- Lets a thumb raise a lantern's glass carrier by at least 12 mm, using 10 N at most.
- Datum: the pivot axis at the lantern's centre plane.
- Bearings: 2.9 mm holes, 58 mm to the right and 44 mm to the left.
- The carrier hangs on a 12 mm wide looped tab, open 3 mm high and from 21 to 26.5 mm behind the datum. At rest the crank runs through it 22.5 mm behind and 10.65 mm below the datum. The carrier loads the crank with up to 9 N.
- A 45 mm collar stands between, its centre 2.5 mm in front of the datum.
- The stop is a slotted upright plate, 7.1 to 8.1 mm in front. The slot's foot is 1.8 mm below the datum and spans 47.7 to 53.3 mm left. Once down, the lever shifts 2.5 mm right under a tooth.
- Thumb space is in front, on the left. At the stop a thumb may push 30 N.
- Dry room, painted; 50,000 per year.

One bent wire can be pivot, lifting bar and lever together. It is 2.5 mm spring steel, shaped on a wire former with bends of 5 mm radius, or twice the wire.

A 37° turn raises the bar by 22.5 sin 37° + 10.65 (1 − cos 37°) = 15.7 mm, which leaves height to spare for latching. At rest the front of the thumb loop is 36 mm in front of the pivot, so 9 N on the bar needs 9 × 22.5 / 36 = 5.6 N.

The arms slant back round the collar and clear its 45 mm diameter by about 2 mm. The lever rises in the plane of the slot, then runs forward to a loop about 12 mm wide.

At the stop the thumb is 45 mm beyond the slot. A push of 30 N gives 30 × 45 / 1.53 = 880 MPa, which rules out mild steel wire.

The part in CadQuery (millimetres):

```python
"""Crank."""

from math import tan
import cadquery as cq

COLLAR_TOP = 63
CRANK_D = 2.5
CRANK_Y = 2.5
CRANK_Z = 72
BEARING_X = 58.5
BAR_Y = 25
LEVER_X = -51.5
CRANK_R = 2 * CRANK_D
HINGE_W = 12
HINGE_R = 1.5
BAR_Z = COLLAR_TOP - 2 * HINGE_R + CRANK_D / 2 + 0.1
THROW_Y, DROP = BAR_Y - CRANK_Y, BAR_Z - CRANK_Z


def curve(rows):
    """A line through rows of (x, y, radius) or (x, y, z, radius), rounded at its corners."""
    points = [cq.Vector(*row[:-1]) for row in rows]
    edges, start = [], points[0]
    for a, b, c, row in zip(points, points[1:], points[2:], rows[1:]):
        way, onward = (b - a).normalized(), (c - b).normalized()
        reach = row[-1] * tan(way.getAngle(onward) / 2)
        bend, end = b - way * reach, b + onward * reach
        edges.append(cq.Edge.makeLine(start, bend))
        if reach:
            edges.append(cq.Edge.makeTangentArc(bend, way, end))
        start = end
    edges.append(cq.Edge.makeLine(start, points[-1]))
    return cq.Wire.assembleEdges(edges)


BAR_X = HINGE_W / 2 + 3  # the bends beside the tab keep the carrier in the middle
CRANK_BENDS = [(42.5, 0, 0), (33, 6, DROP), (BAR_X, THROW_Y, DROP), (-BAR_X, THROW_Y, DROP), (-33, 6, DROP), (-41, 0, 0), (LEVER_X, 0, 0),
               (LEVER_X, -7.5, 4.7), (LEVER_X, -7.5, 21), (LEVER_X + 4, -36, 41), (LEVER_X - 8.4, -36, 41)]
CRANK = [(BEARING_X + 4, 0, 0, 0), *[(*corner, CRANK_R) for corner in CRANK_BENDS], (LEVER_X - 1.8, -17, 27.2, 0)]

path = curve(CRANK)
result = cq.Workplane("ZY", origin=(BEARING_X + 4, 0, 0)).circle(CRANK_D / 2).sweep(path)
```
